Four transistors and a rectifier in a plasma generator give off 9 W each, 45 W in all. They are cooled by a 120 mm fan whose air flows along y.

Datum: centre of the flat mounting face; the fins' side is -z.
- Devices: M3 threads at (±40, 28), (±40, -8) and (0, 50).
- Thermostat, opening at 75 °C: M3 at (20, -79) and (44, -79).
- Spacers of the circuit board, with M3 studs 5.5 long: (±52, 82) and (±52, -58).
- Two side supports stand 120 mm apart, with M4 screws at y = ±70, z = -5.
- Room: 195 mm along the air, 73 mm down to the floor.
- Passing air is at up to 55 °C; the face should stay below 75 °C.
- 500 a year.

The face must lose 45 W with at most 20 K to spare. Ten fins, 40 mm high and 180 mm long, have 10 × 2 × 0.04 × 0.18 = 0.144 m². At 20 W/m²K in the fan's stream that means about 16 K, or 71 °C, an estimate to be tested.

The fins run along the air at a pitch of 13 mm, which leaves gaps of 10 mm at the root. They taper from 3 to 2 mm, as a profile draws well. The shape is the same all along, so it is sawn from a 6063 extrusion.

The 10 mm base spreads the heat and holds all threads. The M3 holes are 7 mm deep and don't break through between the fins. The M4 holes enter its edges at mid-thickness.

The mounting face is skimmed flat after sawing, because the devices need full contact.

The part in build123d (millimetres):

```python
"""Heat sink."""

from build123d import *

SIDES = (1, -1)
CUT = Mode.SUBTRACT
SINK_W = 120
SINK_L = 180
SINK_BASE = 10
FIN_COUNT, FIN_H, FIN_ROOT, FIN_TIP = 10, 40, 3, 2
SINK_SCREW_PITCH = 140
POWER_BOARD_Y = 12
SPACERS = [(s * 52, POWER_BOARD_Y + t * 70) for s in SIDES for t in SIDES]
BRIDGE_Y, IGBT_PITCH = 10, (80, 36)
IGBTS = [(s * IGBT_PITCH[0] / 2, BRIDGE_Y + s * t * IGBT_PITCH[1] / 2, -s * 90) for s in SIDES for t in SIDES]  # x, y, turn
RECTIFIER = (0, 50, 180)
THERMOSTAT_AT = (32, -79)
THERMOSTAT_PITCH = 24
THERMOSTAT_SCREWS = [(THERMOSTAT_AT[0] + s * THERMOSTAT_PITCH / 2, THERMOSTAT_AT[1]) for s in SIDES]
SINK_HOLES = [*SPACERS, *[(x, y) for x, y, _ in (*IGBTS, RECTIFIER)], *THERMOSTAT_SCREWS]
SINK_TAP_DEPTH, SINK_SCREW_DEPTH = 7, 10


def facing(origin, way):
    """A place whose z points along way."""
    return Plane(origin, z_dir=way).location


def drill(d, start, way, depth, mode=CUT):
    """A hole, or a boss, from start along way."""
    with Locations(facing(start, way)):
        Cylinder(d / 2, depth, align=(Align.CENTER, Align.CENTER, Align.MIN), mode=mode)


with BuildPart() as sink:
    with BuildSketch(Plane.XZ) as section:
        Rectangle(SINK_W, SINK_BASE, align=(Align.CENTER, Align.MAX))
        with Locations((0, -SINK_BASE)), GridLocations((SINK_W - FIN_ROOT) / (FIN_COUNT - 1), 0, FIN_COUNT, 1):
            Polygon((FIN_ROOT / 2, 0), (-FIN_ROOT / 2, 0), (-FIN_TIP / 2, -FIN_H), (FIN_TIP / 2, -FIN_H), align=None)
        fillet(section.vertices().group_by(Axis.Y)[1].sort_by(Axis.X)[1:-1], 2)
    extrude(amount=SINK_L / 2, both=True)
    with Locations(*SINK_HOLES):
        Hole(1.5, SINK_TAP_DEPTH)
    for s in SIDES:
        for t in SIDES:
            drill(4, (s * SINK_W / 2, t * SINK_SCREW_PITCH / 2, -SINK_BASE / 2), (-s, 0, 0), SINK_SCREW_DEPTH)

result = sink.part
```
